Two battery packs stand side by side on the flat back plate of a wearable robot. A sprung cover presses them onto the plate, but nothing yet stops them from sliding along it. That is this part's job.

Take the point midway between the packs as datum. Each pack is 68 mm wide, 130 mm high, 38 mm deep and weighs 0.7 kg; their centres are 78 mm apart. Their edges are rounded by 4 mm, and a 0.5 mm film lies between each pack and the plate. The sleeves are thin plastic and must not chafe. Two hexagonal posts, 8.1 mm over the corners, stand on the centre line, 37 mm below and 49 mm above the datum. Side rails stand 80 mm left and right. A circuit board begins 75 mm above. A cable opening in the plate, 110 mm wide, begins 71 mm below.

Hard steps and knocks reach about 5 g. Packs must lift out straight to the rear. One per machine, 50 a year.

At 5 g a pack pushes with 0.7 x 9.81 x 5 = 34 N. A soft frame round its foot can hold that, and foam does not chafe the sleeve.

The frame is 160 x 146 mm, so it fills the space between the rails and they back it up sideways. It ends 2 mm below the circuit board. Two windows of 68 x 130 mm fit the packs without play. The frame is 10 mm thick, a quarter of the packs' depth, so they still lift out easily. The film and the rounded edges leave 60 x 5.5 mm of a pack's underside flat on the foam. 34 N on that is 0.10 MPa, which firm closed-cell foam bears.

Only 10 mm lies between the packs, and the posts stand there. The middle strip is therefore cut away over 98 mm, 6 mm past each post's centre. Bridges at top and bottom keep the frame in one piece.

The foam alone doesn't keep the packs off the posts. Sideways, a pack leans on the 10 and 22 mm left of the strip, of which the rounded edges leave 24 x 5.5 mm in touch: 34 N on that is 0.26 MPa, and the foam gives by more than the 0.95 mm between pack and post. The posts' designer is therefore asked for a smooth heat-shrink sleeve on each post, 0.5 mm thick, over its full length, put on before the packs go in. At 9.1 mm over the corners a post still fits the 10 mm gap, and a pack that reaches it leans on smooth plastic, not on a bare corner.

It is one flat outline, cut from sheet. It must be glued to the plate, for nothing else holds it up and down. Its lower bar hangs 2 mm over the cable opening, so 68 x 6 mm of glue hold under a pack: 34 N on that is 0.08 MPa, little for contact adhesive.

CAD program (CadQuery, mm):

```python
"""Battery cradle. The origin is the datum, moved onto the plate's face: x runs sideways, y up, z to the rear.
BATTERY_Z and TRAY_SCREWS_Z are heights in the whole machine, where the datum is at 269."""

import cadquery as cq

PACK_HALF = 88
RAIL_T = 8
BATTERY = (38, 68, 130)
BATTERY_Y = 39
BATTERY_Z = 269
TRAY_SCREWS_Z = (232, 318)

result = (
    cq.Workplane("XY")
    .box(2 * (PACK_HALF - RAIL_T), BATTERY[2] + 16, 10, centered=(True, True, False))
    .rarray(2 * BATTERY_Y, 1, 2, 1)
    .rect(*BATTERY[1:])
    .cutThruAll()
    .pushPoints([(0, sum(TRAY_SCREWS_Z) / 2 - BATTERY_Z)])  # room for the posts, 9.1 over their sleeves
    .rect(2 * BATTERY_Y, TRAY_SCREWS_Z[1] - TRAY_SCREWS_Z[0] + 12)
    .cutThruAll()
)
```
